Index, middle and ring finger of a child's prosthetic hand each end in one of these. It presses objects against the child's thumb.

It turns 90 degrees toward the palm on a 4.2 mm pin, which is the datum. The link behind it has a tongue 3.6 mm thick, rounded to 4 mm about the pin, except that its back stands 5 mm above the pin until 1.5 mm past it. Beside the tongue, flat shoulders 10 mm wide lie 4.5 mm behind the pin, from 2.6 to 5 mm above and below it. The pin snaps in from the side. It has a head of 6.6 x 5.2 x 1.6 mm and, 7.9 mm from the head, a split barb of 4.8 mm that squeezes to 3.2. For the last 1.9 mm before the barb, the pin narrows to 3.8 mm.

A 0.8 mm cord arrives on the palm side and a 1.5 mm elastic on the back. Both end here in knots about 3 mm across. The tip may reach 37 mm from the pin, and the neighbouring fingers leave 11 mm of width. Someone may push it back with 5 N, 30 mm out. Sweat and sand. 300 a year.

A fingertip that meets a thumb has to curve, and there is no third joint to do it. The segment therefore has a fixed bend, 48 degrees at the end, and a domed tip 33 mm from the pin. It is PA12, powder printed on its side so that bending loads run along the layers.

The fork has a 4.2 mm gap and two 2.9 mm legs, 10 mm wide overall. One leg has a 4.7 mm hole for the pin's shank. The other is drilled to 4.1 mm, so the barb passes squeezed and catches. Head and barb sit in recesses 7.6 mm apart, which leaves 0.3 mm of play.

Two horns on the back land on the link's shoulders and stop the finger when straight. A push of 5 N at 30 mm puts about 40 N on them, or 4 MPa.

Cord and elastic run in curved 2 mm bores to round knot seats near the tip. The cord enters over a lip of 3 mm radius.

The model, in CadQuery:

```python
"""Tip segment."""

import cadquery as cq

LEAD_IN = 0.3
KNOT_R = 1.6
CORD_HOLE, CHANNEL_D = 1.8, 2  # width of the cord's mouth and the elastic's notch; long lying bores that sinter open
SLIDE_R = 3  # every edge that a pull cord slides over
FRAME_T = 10
FINGER_W = 10
SLOT_W = 4.2
FORK_R = 4.5
SLOT_BACK = 4.7
GROOVE_R = 3.2
HORN_W, HORN_H, NOTCH_END = 2.2, 6.3, 7.3
TIP = [(0, -5, 0, 10, 9, 1.5), (0, 0, 0, 10, 9, 1.8), (0.1, 5.5, 5, 10, 8.8, 2.8), (1.3, 12, 11, 10, 9, 3.6), (3.5, 17.7, 24, 9.8, 9.2, 3.9),
       (7.2, 22.4, 41, 9.7, 9.6, 4.1), (11.4, 26.2, 48, 9.6, 9.8, 4.3)]  # y, z, bend, width, depth, corner radius
TIP_DOME = 4.3
TIP_CORD = [(2.8, 4), (3.4, 12), (4.9, 17.2), (8.5, 22.4), (13.3, 30.4)]  # y, z
TIP_ELASTIC = [(-3.3, 4), (-2.2, 8.5), (-0.5, 13), (1.7, 18.8), (3, 22), (3.1, 24.6)]
SNAP_HOLE = 4.7
HEAD_L = 6.6
HEAD_W = 5.2
HEAD_SUNK = 1
BARB_D = 4.8
BARB_SUNK = 1.4
NECK_PILOT = 4


def channel(points, d=CHANNEL_D):
    """A smooth bore through points y, z."""
    path = cq.Workplane("YZ").spline(points)
    start = cq.Plane(origin=path.val().startPoint(), xDir=(1, 0, 0), normal=path.val().tangentAt(0))
    return cq.Workplane(start).circle(d / 2).sweep(path)


def shortened(rows, by):
    """Rows y, z, ... of a tip segment whose straight part is shorter."""
    start, end = TIP[2][1], TIP[4][1]
    return [(y - by * share / 4, z - by * share, *rest) for y, z, *rest in rows for share in [min(max((z - start) / (end - start), 0), 1)]]


def tip_lip(shorter):
    """y, z of the centre of the round lip where the cord enters a tip segment."""
    y, z = shortened(TIP_CORD, shorter)[1]
    return y + CHANNEL_D / 2 + SLIDE_R + 0.1, z


shorter = 0

rows = shortened(TIP, shorter)
sections = []
for y, z, bend, width, depth, corner in rows:
    section = cq.Location((0, y, z), (1, 0, 0), -bend)
    profile = cq.Sketch().rect(width, depth).vertices().fillet(corner).reset()
    sections.append(profile.faces().val().outerWire().moved(section))
tip = cq.Workplane(obj=cq.Solid.makeLoft(sections))

pad = cq.Workplane("XY").placeSketch(profile).extrude(TIP_DOME).faces(">Z").edges().fillet(TIP_DOME - 0.3)
tip = tip.union(cq.Workplane(obj=pad.val().moved(section)))

side = (
    cq.Sketch()
    .polygon([(-HORN_H, -FORK_R), (-2, -FORK_R), (-2, 4), (-3, 4), (-HORN_H, -2.5), (-HORN_H, -FORK_R)])
    .vertices("<X")
    .fillet(1)
)
horn = cq.Workplane("YZ").workplane(offset=SLOT_W / 2 - 1).placeSketch(side).extrude(HORN_W + 1)
tip = tip.union(horn).union(horn.mirror("YZ"))

# the fork's end: square on the back, round on the palm side
fork_end = (
    cq.Workplane("YZ")
    .polyline([(-10, -FORK_R - 2), (10, -FORK_R - 2), (10, -FORK_R), (8, -FORK_R), (8, -2), (0, 0), (0, -FORK_R), (-10, -FORK_R)])
    .close()
    .extrude(FINGER_W, both=True)
    .cut(cq.Workplane("YZ").circle(FORK_R - 0.02).extrude(FINGER_W + 1, both=True))
)
tip = tip.cut(fork_end)
tip = tip.cut(cq.Workplane("XY").box(SLOT_W, 20, 20).translate((0, 0, SLOT_BACK - 10)))

for way in (TIP_CORD, TIP_ELASTIC):
    points = shortened(way, shorter)
    tip = tip.cut(channel(points))
    tip = tip.cut(cq.Workplane("XY").sphere(KNOT_R).translate((0, *points[-1])))  # the knot's seat

# the cord's mouth on the palm side, with its round lip, and a notch in the back for the elastic
lip, (mouth_y, mouth_z) = tip_lip(shorter), shortened(TIP_CORD, shorter)[1]
mouth = (
    cq.Workplane("YZ")
    .polyline([TIP_CORD[0], (FRAME_T, TIP_CORD[0][1]), (FRAME_T, mouth_z), (mouth_y, mouth_z)])
    .close()
    .extrude(CORD_HOLE / 2, both=True)
    .cut(cq.Workplane("YZ").center(*lip).circle(SLIDE_R).extrude(CORD_HOLE, both=True))
)
notch = (
    cq.Workplane("YZ")
    .center(-GROOVE_R - FORK_R / 2, NOTCH_END - FORK_R / 2)
    .rect(FORK_R, FORK_R)
    .extrude(CORD_HOLE / 2, both=True)
)
tip = tip.cut(mouth).cut(notch)

# a lead-in for the barb
lead_in = cq.Solid.makeCone(NECK_PILOT / 2 + LEAD_IN, NECK_PILOT / 2, LEAD_IN, cq.Vector(SLOT_W / 2, 0, 0), cq.Vector(1, 0, 0))
tip = tip.cut(cq.Workplane(obj=lead_in))
for d, way in ((SNAP_HOLE, -1), (NECK_PILOT, 1)):
    tip = tip.cut(cq.Workplane("YZ").circle(d / 2).extrude(way * FINGER_W))
tip = tip.cut(
    cq.Workplane("YZ").workplane(offset=HEAD_SUNK - FINGER_W / 2).slot2D(HEAD_L + 0.5, HEAD_W + 0.5, 90).extrude(-3)
)
tip = tip.cut(cq.Workplane("YZ").workplane(offset=FINGER_W / 2 - BARB_SUNK).circle(BARB_D / 2 + 0.5).extrude(3))

result = tip
```
